Four identical posts hold the top plate of a small quadcopter 23 mm above its middle plate. I need 1,200 a year.

Each post stands between the two flat plates and is held at both ends by M3 screws on its axis. The screws reach up to 5.5 mm in from below and 4 mm in from above. On two of the posts, soft sleeves with a 4.8 mm bore are pushed over the outside along the whole length, and they should grip with 0.2 mm of stretch.

The battery on the top plate pushes or pulls with up to 25 N; assume that one post takes all of it. The aircraft crashes often, is flown outdoors, and every gram counts.

The sleeves settle the outside: a 4.8 mm bore with 0.2 mm of stretch wants 5 mm. That leaves a 1 mm wall round an M3 thread, and 25 N over the remaining 12.6 mm² is only 2 MPa. Strength does not call for a harder alloy, so the post is turned from 6061.

It is 23 mm long with square ends, since these set the distance between the plates. A 2.5 mm hole runs right through. It is the core size for both threads and takes out metal that does no work. Each end is threaded 8 mm deep, so the longest screw, at 5.5 mm, cannot bottom before it clamps. Edges are broken by 0.2 mm, which also helps the sleeves to start.

The part in CadQuery (millimetres):

```python
"""Post."""

import cadquery as cq

POST_H = 23
M3 = 3
M3_CORE = 2.5
POST_D = 5
POST_TAP = 8
POST_CHAMFER = 0.2
length = POST_H

post = (
    cq.Workplane("XY")
    .circle(POST_D / 2)
    .extrude(length)
    .edges("%CIRCLE")
    .chamfer(POST_CHAMFER)
    .faces(">Z")
    .workplane()
    .hole(M3_CORE)
    .faces(">Z")
    .workplane()
    .hole(M3, POST_TAP)
    .faces("<Z")
    .workplane()
    .hole(M3, POST_TAP)
)

result = post
```
